Two lithium packs ride in a robot that may fall 9 m. This part backs them and takes their rear halves; a box covers the rest. Datum: centre of the seat in the body, x along it, y across, z toward the packs, in mm.

- Seat: 74.6 x 29.8, corners 4.2, floor at z -0.05. That floor is only a rim: behind the tray the body is open over 72 x 25, and out past both ends from y -12.5 to 8.5. The body's floor round it is at z 2, with M2 threads at x ±14.75, y ±17.2.
- Packs: 32.4 x 26.6 x 17.6, 34 g each, centred at x ±19, their backs at z 2. Foam fills 1.2 behind them and 0.7 on each side.
- Box: its rim meets this part at z 12.5 and shares the four screws.
- A board connector, 3.4 x 9.2, passes through the centre.
- Each pack's lead leaves at x ±28.5, y -9.
- Landing, from each pack: 500 N backward or sideways, 570 N lengthwise, for 2 ms.
- 300 a year, inside a sealed body.

A pack that is dented can catch fire, so each gets a smooth metal pocket with foam between. The pockets are 33.8 x 28 mm, which is the pack plus its 0.7 mm of foam all round.

The outside, 74.4 x 29.6, drops into the seat with 0.1 mm a side. That leaves walls of 0.8 mm along the long sides and 1.3 at the ends, and the floor is 0.8. Such walls suit milling in 6061-T6: pockets and outline are cut from one side, then the back is faced and the feet are cut to length in soft jaws.

Four feet, 5 mm across, stand on the body's floor at z 2. The screws clamp box and tray through them, and not through the thin floor.

An 8 x 11 mm window in the middle clears the connector, and a 7 x 8.4 window behind each pack passes its lead. Sharp edges could cut a lead or dent a pack, so those of all three windows, front and back, and of the pockets' mouths are rounded by 0.2 mm; the back ones are done once the back is faced. The wall between the pockets is open over 12 mm, 0.5 past the middle window at each end, so that the rounding runs all round that window. The wall's own corners there are rounded by 0.5. Under 500 N the floor's edge sees about 250 MPa before the windows are counted, close to yield, so it needs a drop test.

The part in FreeCAD (millimetres):

```python
"""Battery tray. Backs both packs, but for its windows, and takes the rear half of each."""

import FreeCAD as App
import Part
from FreeCAD import Vector
import math

BOLT_PITCH = 29.5
ROOM_CORNER = 4.2
M2_CLEAR = 2.2
REAR_FLOOR = 8.5
PACK_SEAT = 10.5
PACK_SEAT_END = 37.3
PACK_SEAT_Z = 14.9
HOLDER_SCREWS = [(y, z) for y in (-BOLT_PITCH / 2, BOLT_PITCH / 2) for z in (-17.2, 17.2)]
PACK_LONG = 32.4
PACK_HIGH = 26.6
PACK_Y = 19
THIN_PAD_ROOM = 0.7
TRAY = (2 * PACK_SEAT_END - 0.2, 2 * PACK_SEAT_Z - 0.2, ROOM_CORNER)
TRAY_HIGH, TRAY_FLOOR, TRAY_POCKET = 12.5, 0.8, (PACK_LONG + 2 * THIN_PAD_ROOM, PACK_HIGH + 2 * THIN_PAD_ROOM, 3)
TRAY_WINDOW, LEAD_WINDOW, LEAD_WINDOW_AT = (8, 11, 2.2), (7, 8.4, 2.2), (28.5, -9)  # for the stacking socket, and for each pack's lead
EAR_R = 2.5
EAR_BLEND = 2.2
HOLDER_RIM = TRAY_HIGH - PACK_SEAT
EDGE_ROUND = 0.2  # on windows and pockets' mouths, which could else cut a lead or dent a pack
WALL_GAP, WALL_GAP_ROUND = 12, 0.5  # the wall between the pockets opens past the middle window's rounding
SIDES = (1, -1)  # left, right


def rounded_box(size, height, at=(0, 0), z=0):
    """A box centred on a place, its upright edges rounded; size is length, width and radius."""
    length, width, radius = size
    box = Part.makeBox(length, width, height, Vector(at[0] - length / 2, at[1] - width / 2, z))
    upright = [e for e in box.Edges if abs(e.Vertexes[0].Z - e.Vertexes[1].Z) > height / 2]
    return box.makeFillet(radius, upright)


LEAD_WINDOWS = [(side * LEAD_WINDOW_AT[0], LEAD_WINDOW_AT[1]) for side in SIDES]
PACKS = [(side * PACK_Y, 0) for side in SIDES]


def eared_outline():
    """The tray's outline, with the lugs for its screws."""
    x, y, r = TRAY[0] / 2, TRAY[1] / 2, TRAY[2]
    bow = r * (1 - math.sqrt(0.5))
    edges = []
    for turn in SIDES:  # one half of the outline, then the same half turned about the centre

        def line(a, b):
            edges.append(Part.LineSegment(a * turn, b * turn).toShape())

        def arc(a, b, c):
            edges.append(Part.Arc(a * turn, b * turn, c * turn).toShape())

        line(Vector(x, r - y, 0), Vector(x, y - r, 0))
        arc(Vector(x, y - r, 0), Vector(x - bow, y - bow, 0), Vector(x - r, y, 0))
        last = Vector(x - r, y, 0)
        for ear_x, ear_y in reversed(HOLDER_SCREWS):
            if ear_y < 0:
                continue
            # Each blend touches the tray's side and the ear
            rise = y + EAR_BLEND - ear_y
            reach = math.sqrt((EAR_R + EAR_BLEND) ** 2 - rise ** 2)
            touch_x = reach * EAR_R / (EAR_R + EAR_BLEND)
            touch_y = ear_y + rise * EAR_R / (EAR_R + EAR_BLEND)
            angle = (math.atan2(-rise, -reach) % (2 * math.pi) + 1.5 * math.pi) / 2
            if angle < math.pi / 2 + 0.5 * math.pi:
                angle = (math.atan2(-rise, -reach) + 2 * math.pi * (rise > 0) + 1.5 * math.pi) / 2
            mid_x = reach + EAR_BLEND * math.cos(angle)
            mid_y = y + EAR_BLEND + EAR_BLEND * math.sin(angle)
            start, end = Vector(ear_x + reach, y, 0), Vector(ear_x - reach, y, 0)
            near, far = Vector(ear_x + touch_x, touch_y, 0), Vector(ear_x - touch_x, touch_y, 0)
            line(last, start)
            arc(start, Vector(ear_x + mid_x, mid_y, 0), near)
            arc(near, Vector(ear_x, ear_y + EAR_R, 0), far)
            arc(far, Vector(ear_x - mid_x, mid_y, 0), end)
            last = end
        line(last, Vector(r - x, y, 0))
        arc(Vector(r - x, y, 0), Vector(bow - x, y - bow, 0), Vector(-x, y - r, 0))
    return Part.Face(Part.Wire(edges))


ear_high = REAR_FLOOR + HOLDER_RIM
tray = rounded_box(TRAY, TRAY_HIGH - ear_high)
eared = eared_outline().translated(Vector(0, 0, TRAY_HIGH - ear_high)).extrude(Vector(0, 0, ear_high))
tray = tray.fuse(eared).removeSplitter()

pockets = Part.makeBox(TRAY_WINDOW[0], WALL_GAP, TRAY_HIGH, Vector(-TRAY_WINDOW[0] / 2, -WALL_GAP / 2, TRAY_FLOOR))
pockets = pockets.multiFuse([rounded_box(TRAY_POCKET, TRAY_HIGH, at, TRAY_FLOOR) for at in PACKS]).removeSplitter()
wall_ends = [e for e in pockets.Edges if e.BoundBox.ZLength > 1 and abs(e.CenterOfMass.y) < WALL_GAP / 2 + 0.1]
tray = tray.cut(pockets.makeFillet(WALL_GAP_ROUND, wall_ends))

tray = tray.cut(rounded_box(TRAY_WINDOW, TRAY_HIGH))
for at in LEAD_WINDOWS:
    tray = tray.cut(rounded_box(LEAD_WINDOW, TRAY_HIGH, at))
tray = tray.removeSplitter()

# Until the screw holes are cut, the only inner rims are those of windows and mouths
rims = [rim for face in tray.Faces for rim in face.Wires if not rim.isSame(face.OuterWire)]
tray = tray.makeFillet(EDGE_ROUND, [edge for rim in rims for edge in rim.Edges])
for x, y in HOLDER_SCREWS:
    tray = tray.cut(Part.makeCylinder(M2_CLEAR / 2, TRAY_HIGH, Vector(x, y, 0)))

result = tray
Part.show(result)
```
